The fixed core of a flooded thruster motor: it carries the stator and both shaft bushes, and closes one end of the stator's resin.

Datum is the seat of the tail-side bush's flange, plus toward the nose. The other flange seats at 46.25. The bushes are a press fit in 5.5 mm H7, 5.25 mm deep, with 9.5 mm flanges. The stator's bore is 12 mm with a 0.5 mm flat, from 3.65 to 19.75. A circuit board, bore 14.2 mm with a 0.6 mm flat, ends at 24.25; both flats face the same side, 90° from the cable. The carrier's web lies at 43.75, with a 12.2 mm hole, 2.5 mm thick, four M2.5 x 8 screws on a 24 mm circle at 45°, and a 2.8 mm peg 12 mm above the axis.

A 4.5 mm cable runs 11 mm below, potted from 27.75 to 39.75; its sleeve's head, 8.5 x 4.7 mm, needs 15% squeeze. The resin is 31 mm across, the pod's bore 35. Loads: 50 N, 0.56 N m. Sea water. 3,000 a year.

Both bushes must line up, so one 5.5 mm bore is reamed right through a single turned piece. Aluminium 6061-T6 also leads heat out of the stator; anodising all over protects it from the sea. A film of 20 µm narrows the bore by about 0.015 mm, more than the 0.012 mm that H7 allows, so the bore is reamed larger by that much and gauged to H7 after anodising.

The tube steps up from 11.9 mm under the stator to 14 mm under the board and 15.5 mm behind it, so each stops against a shoulder. Milled flats on one side key them against turning.

The flange is 33 mm across, which leaves 1 mm to the pod, and 9 mm thick. That depth holds 5 mm of resin round the cable, then a seat 4 mm deep that squeezes the sleeve's 4.7 mm head by 15%. It also lets the M2.5 holes stay blind, with about 1.5 mm of metal under their drill points, so the resin side stays tight.

A 2.5 mm cross hole through flange and tube floods and drains the room between the bushes.

CAD program (CadQuery, mm):

```python
"""Motor base.

Its z = 0 is the brief's datum and +z points to the nose; its +y points down, toward the cable.
A size that ends in _AT is a station on the shaft, measured from the outlet lip of the thruster's duct; the datum lies at BASE_AT.
"""

import cadquery as cq
from math import radians, tan

LEAD_IN = 0.3
EDGE = 0.2
WATER_GAP = 1  # between the turning hub and the fixed pods
COATED_BOND = 0.1  # play of a glued seat whose faces are then anodised or plated
DOME_RIM_AT = 5
HUB_END = 2
HUB_AT = DOME_RIM_AT + WATER_GAP
ROTOR_AT = HUB_AT + HUB_END
ROTOR_BASE_T = 4
MAGNET_L = 16
MAGNET_AT = ROTOR_AT + 8.5
BUSH_D = 5.5
BUSH_FLANGE_T = 0.75
STATOR_BORE = 12
STATOR_FLAT = 0.5
SHEET_T, SHEETS = 0.35, 46
STACK_L = SHEETS * SHEET_T  # pressed to this height within 0.2; a sheet is left out if the strip runs thick
STACK_AT = MAGNET_AT + MAGNET_L - STACK_L
BOARD_T = 1
BOARD_FLAT = 0.6  # in its bore, which turns its pads to the cable
BOARD_AT = STACK_AT + STACK_L + 3.5
CABLE_R = 11  # below the axis
JACKET_AT = BOARD_AT + BOARD_T + 3.5  # where the jacket ends in the resin
POTTED_L = 12  # of the jacket, abraded and degreased
CABLE_HOLE_D = 6.5  # in the flange, filled with resin round the jacket
GLAND_D, GLAND_DEPTH = 9, 4  # seat of the sleeve's head
BASE_AT = ROTOR_AT + ROTOR_BASE_T + BUSH_FLANGE_T
BOARD_SEAT_D = 14
BOARD_STOP_D = 15.5
FLANGE_D, FLANGE_T = 33, 9
WEB_AT = JACKET_AT + POTTED_L + GLAND_DEPTH  # where the flange lies on the mount's web
FLANGE_AT = WEB_AT - FLANGE_T
SPIGOT_D, SPIGOT_L = 12, 2.5
BASE_L = WEB_AT + SPIGOT_L - BASE_AT
BASE_SCREW = (2.5, 8, 5, 2.1)
BASE_SCREW_CIRCLE = 24
BASE_TAP_DRILL, BASE_TAP_DEPTH, BASE_DRILL_DEPTH = 2.05, 6.3, 7.1  # blind, so that the flange is tight under the resin
BASE_DRILL_POINT = 140
PEG_HOLE_D, PEG_HOLE_DEPTH, PEG_R = 3, 2.5, 12
FLOOD_HOLE_D = 2.5  # across the flange: it floods, flushes and drains the tube between the bushes

CABLE_PLACE = (0, CABLE_R)
PEG_PLACE = (0, -PEG_R)


def half_section(points):
    """A closed (radius, z) outline, ready to revolve."""
    return cq.Workplane("XZ").polyline(points).close()


STACK_STOP = STACK_AT + STACK_L - BASE_AT
BOARD_STOP = BOARD_AT + BOARD_T - BASE_AT
FLANGE_Z = FLANGE_AT - BASE_AT
TUBE_R = (STATOR_BORE - COATED_BOND) / 2
BASE_FLATS = [(TUBE_R - STATOR_FLAT, STACK_STOP), (BOARD_SEAT_D / 2 - BOARD_FLAT, BOARD_STOP)]  # from the axis, length
BASE_FRONT = [
    (TUBE_R - LEAD_IN, 0), (TUBE_R, LEAD_IN), (TUBE_R, STACK_STOP), (BOARD_SEAT_D / 2 - EDGE, STACK_STOP), (BOARD_SEAT_D / 2, STACK_STOP + EDGE),
    (BOARD_SEAT_D / 2, BOARD_STOP), (BOARD_STOP_D / 2, BOARD_STOP), (BOARD_STOP_D / 2, FLANGE_Z),
    (FLANGE_D / 2 - LEAD_IN, FLANGE_Z), (FLANGE_D / 2, FLANGE_Z + LEAD_IN),
]
BASE_BACK = [
    (SPIGOT_D / 2 - LEAD_IN, BASE_L), (SPIGOT_D / 2, BASE_L - LEAD_IN), (SPIGOT_D / 2, FLANGE_Z + FLANGE_T),
    (FLANGE_D / 2 - LEAD_IN, FLANGE_Z + FLANGE_T), (FLANGE_D / 2, FLANGE_Z + FLANGE_T - LEAD_IN),
]


def chamfered_bore(diameter, start, end):
    """(radius, z) through a bore with a lead-in at both mouths, from its end back to its start."""
    r = diameter / 2
    return [(r + LEAD_IN, end), (r, end - LEAD_IN), (r, start + LEAD_IN), (r + LEAD_IN, start)]


def make_motor_base():
    """Flange and bearing tube; the tube carries the stator, and its bore (5.5 H7) takes a bush at each end."""
    tap_r, drill_r = BASE_SCREW[0] / 2, BASE_TAP_DRILL / 2
    tapped_hole = half_section([
        (0, 0), (tap_r, 0), (tap_r, -BASE_TAP_DEPTH), (drill_r, -BASE_TAP_DEPTH), (drill_r, -BASE_DRILL_DEPTH),
        (0, -BASE_DRILL_DEPTH - drill_r / tan(radians(BASE_DRILL_POINT / 2))),
    ]).revolve().val()
    base = half_section(BASE_FRONT + BASE_BACK[::-1] + chamfered_bore(BUSH_D, 0, BASE_L)).revolve()
    for x, length in BASE_FLATS:
        base = base.cut(
            cq.Workplane("XY", origin=(x, 0, 0)).box(STATOR_BORE, STATOR_BORE, length, centered=(False, True, False))
        )
    base = base.cut(
        cq.Workplane("YZ", origin=(0, 0, FLANGE_Z + FLANGE_T / 2)).circle(FLOOD_HOLE_D / 2).extrude(FLANGE_D, both=True)
    )
    return (
        base.copyWorkplane(cq.Workplane("XY", origin=(0, 0, FLANGE_Z + FLANGE_T)))
        .polarArray(BASE_SCREW_CIRCLE / 2, 45, 360, 4)
        .cutEach(lambda loc: tapped_hole.moved(loc), True)
        .pushPoints([CABLE_PLACE])
        .cboreHole(CABLE_HOLE_D, GLAND_D, GLAND_DEPTH, FLANGE_T)
        .pushPoints([PEG_PLACE])
        .hole(PEG_HOLE_D, PEG_HOLE_DEPTH)
    )


result = make_motor_base()
```
